A hose holder is clamped round a robot's tool adapter, a smooth aluminium cylinder 152 mm across. One half of the clamp exists. It is 40 mm wide, carries the hose's tube, and ends 1 mm short of the cylinder's centre plane. It has two M8 threads, 20 deep, at 102 mm to either side of the axis.

Your part is the other half. The hose may pull with 300 N at 0.4 m from the axis, and the holder must not turn. It has to come off without dismantling the tool, and fitters will set its angle by hand. Along the cylinder there are 70 mm between the flange and the tool. Clay splashes on it. One per robot, 1,500 a year.

The pull makes 300 N x 0.4 m = 120 N m. Two M8 screws at about 15 kN each press both halves on the cylinder with 30 kN. At a friction of 0.15 and a radius of 76 mm, that holds roughly 680 N m. No key is needed, and the angle stays free.

The part is a half ring of 6061-T6, 12 mm thick and 40 wide like its partner, with a straight ear at each end. The ears are 20 mm thick, because the screws bend them. A radius of 10.5 mm joins each to the ring, where that bending is greatest.

The ends stop 1 mm short of the centre plane. With the partner this leaves a 2 mm gap, so the screws clamp the cylinder and not the ears.

The outline is the same through the whole width, so a block is milled round in one setting. Two 9 mm holes finish it.

The model, in FreeCAD:

```python
"""Holder cap."""

import FreeCAD as App
import Part
from FreeCAD import Vector

CLEAR = {3: 3.4, 4: 4.5, 5: 5.5, 6: 6.6, 8: 9, 10: 11, 12: 13.5, 16: 17.5, 20: 22, 24: 26}  # ISO 273 medium
HOLDER_WIDTH = 40
HOLDER_R = 98
HOLDER_EAR = 112
HOLDER_SPOTS = ((0, HOLDER_EAR - 10), (0, 10 - HOLDER_EAR))
ADAPTER_D = 152

# Half of the clamp ring round the tool adapter
bottom = -HOLDER_WIDTH / 2
ring = Part.makeCylinder(HOLDER_R - 10, HOLDER_WIDTH, Vector(0, 0, bottom))
ears = Part.makeBox(42, 2 * HOLDER_EAR, HOLDER_WIDTH, Vector(-21, -HOLDER_EAR, bottom))
bore = Part.makeCylinder(ADAPTER_D / 2, HOLDER_WIDTH, Vector(0, 0, bottom))
half = Part.makeBox(400, 400, HOLDER_WIDTH, Vector(-401, -200, bottom))
cap = ring.fuse(ears).cut(bore).common(half).removeSplitter()

# The corners between the ring and the ears
corners = [
    e for e in cap.Edges
    if abs(e.CenterOfMass.x + 21) < 0.01
    and abs(e.CenterOfMass.z) < 0.01
    and abs(e.CenterOfMass.y) < HOLDER_EAR - 1
]
cap = cap.makeFillet(10.5, corners)

# Clear holes through the ears
holes = [
    Part.makeCylinder(CLEAR[8] / 2, 20, Vector(-21, y, z), Vector(1, 0, 0))
    for z, y in HOLDER_SPOTS
]
result = cap.cut(holes)
Part.show(result)
```
